- Anchors the end of a lead inside a waterproof housing and holds the resin that stops water creeping along its cores. Datum: the top of the rubber grommet below it, on the lead's axis.
- Lead: 3 mm jacket, four cores of 0.7 mm on a 1 mm square, leaving upward.
- Housing pocket: oval, end radii 2.55 mm, centres 1.6 mm apart, from below the datum up to 1.5 mm.
- Board notch round it from 2.7 to 3.5 mm up: 6.9 mm wide with 2.65 mm corners, its end 2.65 mm off the axis, open on the opposite side.
- A fixed metal face 3.6 mm up covers one end, from 1.1 mm off the axis outward.
- Pull, push and twist on the lead by hand. Salt air outside.
- 1,500 a year.

A round cup would turn with the lead, so this one is oval: 6.6 × 5.0 mm, with 0.05 mm of play in the pocket. At 3.6 mm high it fills the space between grommet and metal face. A pull lands on the grommet's seat and a push on that face.

The well has end radii of 2 mm, which leaves a 0.5 mm wall and room for resin round the jacket and between the separated cores. The floor is 0.3 mm thick with a 3 mm hole, which fits the jacket closely so that little resin runs out while it sets.

Brass C360 mills cleanly at these walls. The piece is cut on the end of a flat bar and slit off in one clamping. A 0.1 mm chamfer round the bottom helps it into the pocket.

CAD program (FreeCAD, mm):

```python
"""Cable ferrule."""

import FreeCAD as App
import Part
from FreeCAD import Vector

LOWER_SEAM = 4.5
EDGE_BREAK = 0.1
LOWER_LIP_H = 1.6
LOWER_LIP_END = LOWER_SEAM - LOWER_LIP_H
CABLE_D = 3
FERRULE_SPAN, FERRULE_R, FERRULE_FLOOR, WELL_R = 1.6, 2.5, 0.3, 2
CABLE_SINK_Z = -1.2
GROMMET_FLANGE_T = 0.6
GROMMET_SQUEEZE = 0.1
FERRULE_Z = CABLE_SINK_Z + GROMMET_FLANGE_T - GROMMET_SQUEEZE
FERRULE_H = LOWER_LIP_END - FERRULE_Z


def oval(radius, span, z=0):
    x = span / 2
    outline = [
        Part.LineSegment(Vector(-x, -radius, z), Vector(x, -radius, z)),
        Part.Arc(Vector(x, -radius, z), Vector(x + radius, 0, z), Vector(x, radius, z)),
        Part.LineSegment(Vector(x, radius, z), Vector(-x, radius, z)),
        Part.Arc(Vector(-x, radius, z), Vector(-x - radius, 0, z), Vector(-x, -radius, z)),
    ]
    return Part.Face(Part.Wire([curve.toShape() for curve in outline]))


ferrule = oval(FERRULE_R, FERRULE_SPAN).extrude(Vector(0, 0, FERRULE_H))
bottom_edges = [e for e in ferrule.Edges if abs(e.CenterOfMass.z) < 1e-4]
ferrule = ferrule.makeChamfer(EDGE_BREAK, bottom_edges)
ferrule = ferrule.cut(oval(WELL_R, FERRULE_SPAN, FERRULE_FLOOR).extrude(Vector(0, 0, FERRULE_H)))
ferrule = ferrule.cut(Part.makeCylinder(CABLE_D / 2, 2 * FERRULE_H, Vector(0, 0, -FERRULE_H)))

result = ferrule
Part.show(result)
```
